The handle of a hand-cranked kitchen grinder turns in the palm as the crank goes round. Design that handle.

- It runs on a fixed steel pin, 7.5 mm in diameter, standing square out of the crank's face.
- The pin's head is 9.2 mm across and 2.5 mm thick, with its underside 63 mm from that face. The head must be sunk, so that the palm never feels it.
- One hand, often wet, pushes with 49 N in steady work and up to 150 N at a jam.
- It should stay free on the pin when damp, and be warm and smooth to hold.
- It is wiped or hand washed with the crank.
- 50,000 a year.

Beech is warm, hard and cheap to turn. The blank is a dowel with its grain along the axis, drilled, copy-turned and varnished.

The grip is 65.5 mm long. Its belly, about 25 mm across, fills the palm, and a waist of 15.4 mm near the crank gives the forefinger a place. Tangent arcs join them, so there is no ridge to rub.

The bore is 8 mm, 0.5 mm over the pin, which allows for some swelling. At the nose a pocket 10 mm across and 3.5 mm deep takes the pin's head. Its floor is 62 mm from the crank end, which leaves 1 mm of end play, and the head stays at or below the nose. The nose is 12.8 mm across, so the rim around the pocket is 1.4 mm thick. That thin rim carries nothing: the pocket clears the head by 0.4 mm a side and the bore clears the pin by 0.25 mm, so under the hand's push the bore meets the pin before the rim can meet the head. A 9.5 mm pocket would clear the head by only 0.15 mm a side, and the rim would take the push.

The part in CadQuery (millimetres):

```python
"""Grip."""

import cadquery as cq

GRIP = [(9, 2), (7.7, 10), (9, 19), (11, 55), (6.4, 65.5)]  # radius, length
GRIP_L = GRIP[-1][1]
GRIP_BORE, GRIP_SINK_D, GRIP_SINK_L = 8, 10, 3.5  # the sink clears the pin's head by more than the bore clears the pin


def grip_side():
    """Three tangent arcs: neck, belly and nose."""
    return (
        cq.Workplane("XZ")
        .moveTo(*GRIP[0])
        .threePointArc(GRIP[1], GRIP[2])
        .tangentArcPoint(GRIP[3], relative=False)
        .tangentArcPoint(GRIP[4], relative=False)
    )


sink = GRIP_L - GRIP_SINK_L
result = (
    grip_side()
    .lineTo(GRIP_SINK_D / 2, GRIP_L)
    .lineTo(GRIP_SINK_D / 2, sink)
    .lineTo(GRIP_BORE / 2, sink)
    .lineTo(GRIP_BORE / 2, 0)
    .lineTo(GRIP[0][0], 0)
    .close()
    .revolve(360, (0, 0, 0), (0, 1, 0))
)
```
